- Part of a cable gland in the hollow shoulder journal of a robot. Three screws draw this plate toward a threaded one inside, and the rubber between them spreads and grips.
- Journal: 92 mm bore with a 0.5 mm chamfer. This plate rests on its end face. A bearing of 100 mm bore sits round the journal, flush with that face, and must stay free.
- Seen from outside, with the centre as datum: a flat cable bundle, 25 × 12 mm, passes 36 mm above the centre. A single cable passes through a 6.5 mm way at 39.5 mm radius, 60° anticlockwise from the bundle.
- Round both ways a rubber lip, 2.5 mm thick, stands through the plate.
- Screws: M4 on a 44 mm circle, one in line with the bundle.
- The cables already have plugs on.
- 3,000 a year.

Plugs decide the shape: closed holes would have to be as big as the connectors. So both ways are notches, open to the rim, and the plate slips over the cables from the side.

Each notch is the cable's way plus the 2.5 mm lip and 0.3 mm of play all round. That makes one 30.6 mm wide and the other 12.1 mm. The rubber lip always lies between cable and steel, and the notch corners at the rim are rounded to 1.5 mm.

The disc is 98 mm across. It stays 1 mm inside the bearing's bore all round, yet overlaps the journal's end by 2.5 mm beyond the chamfer, enough to stop it from being drawn in.

I cut it by laser from 3 mm DC01, deburr it and zinc plate it. Between the upper screw hole and the large notch 2.9 mm of steel is left, the narrowest place in the plate.

The part in CadQuery (millimetres):

```python
"""Gland outer plate."""

import math
import cadquery as cq

DRIVE_TURN = {1: 180, 2: -60, 3: 60, 4: 0}  # degrees, by joint of the robot; the single cable's way lies at 90 less the value for joint 2, the shoulder
SUPPORT = {2: (100, 116, 8), 3: (80, 100, 10), 5: (45, 55, 6)}  # floating bearings on the cable side
PLATE_T = 3
GLAND_BORE = 92
GLAND_PCD = 44
GLAND_LIP = 2.5
GLAND_WAY_Z, GLAND_WAY_L, GLAND_WAY_W, GLAND_MOTOR_R, GLAND_MOTOR_D = 36, 25, 12, 39.5, 6.5  # the gland's ways for the flat cable bundle (the trunk) and for the single cable (of a motor)
CLEAR = {3: 3.4, 4: 4.5, 5: 5.5}


def gland_ways(out):
    """The two ways through the gland, widened by out and open through the rim, so that the cables are laid in with their plugs on."""
    trunk_r = GLAND_WAY_W / 2 + out
    bottom = GLAND_WAY_Z - trunk_r
    trunk = (
        cq.Workplane("XY")
        .center(0, (bottom + GLAND_BORE) / 2)
        .rect(GLAND_WAY_L + 2 * out, GLAND_BORE - bottom)
        .extrude(PLATE_T)
        .edges("|Z and <Y")
        .fillet(trunk_r)
    )
    motor_width = GLAND_MOTOR_D + 2 * out
    motor = (
        cq.Workplane("XY")
        .center((GLAND_MOTOR_R + GLAND_BORE) / 2, 0)
        .slot2D(GLAND_BORE - GLAND_MOTOR_R + motor_width, motor_width)
        .extrude(PLATE_T)
        .rotate((0, 0, 0), (0, 0, 1), 90 - DRIVE_TURN[2])
    )
    return trunk, motor


def gland_plate(d):
    trunk, motor = gland_ways(GLAND_LIP + 0.3)
    disc = cq.Workplane("XY").circle(d / 2).extrude(PLATE_T).cut(trunk).cut(motor)
    # the corners where the ways meet the rim
    disc = (
        disc.edges("|Z")
        .filter(lambda e: e.Center().y > 1 and math.hypot(e.Center().x, e.Center().y) > d / 2 - 0.1)
        .fillet(1.5)
    )
    return (
        disc.faces(">Z")
        .workplane(origin=(0, 0, PLATE_T))
        .polarArray(GLAND_PCD / 2, 90, 360, 3)
        .hole(CLEAR[4])
    )


result = gland_plate(SUPPORT[2][0] - 2)
```
